A drone's satellite receiver, which includes its compass, needs a steady level seat ahead of the other electronics. Measured from the centre of four M3 threaded posts at x = ±42 and y = ±24 mm, the receiver's centre is at y = -65 mm; it is 50 mm across, weighs 35 g and is taped down by its flat base. Its 2.5 mm lead comes up from below at x = 36, y = 0, and the unit beneath leaves 6 mm free under the posts' tops. The seat mustn't disturb the compass, and is inside a closed housing. The yearly need is 500.

Phenolic laminate is non-magnetic and doesn't conduct, so it leaves the compass alone. A flat plate does the whole job, and routing cuts its outline, holes and windows without a mould.

The plate is 96 mm wide over the posts and narrows to a 54 mm tongue, which supports the whole base of the receiver. The tongue ends at y = -92, just past it.

At 3 mm thick, and with about 7 GPa for the laminate, the receiver's weight bends the overhang by only some 0.03 mm. The flat underside keeps the 6 mm below it free.

Four 3.4 mm holes take the M3 screws. The lead rises through one of two 12 × 24 mm side windows; the pair keeps the plate symmetrical. There is also a 36 × 32 mm window in the middle.

CAD program (CadQuery, mm):

```python
"""Receiver plate."""

import cadquery as cq

M3_CLEAR = 3.4
STANDOFFS = [(x, y) for x in (42, -42) for y in (24, -24)]
MAST_T = 3
MAST_EDGE = [(14, -92), (27, -79), (27, -50), (48, -30), (48, 30)]


def mirrored(right):
    return right + [(-x, y) for x, y in right[::-1]]


outline = mirrored(MAST_EDGE)
thickness = MAST_T
windows = [(s * 35, 0, 12, 24, 4) for s in (1, -1)] + [(0, 2, 36, 32, 8)]

plate = (
    cq.Workplane("XY")
    .polyline(outline)
    .close()
    .extrude(thickness)
    .edges("|Z")
    .fillet(1.5)
)

for x, y, w, length, r in windows:
    window = (
        cq.Workplane("XY")
        .center(x, y)
        .rect(w, length)
        .extrude(thickness)
        .edges("|Z")
        .fillet(r)
    )
    plate = plate.cut(window)

result = (
    plate.faces(">Z")
    .workplane(origin=(0, 0, thickness))
    .pushPoints(STANDOFFS)
    .hole(M3_CLEAR)
)
```
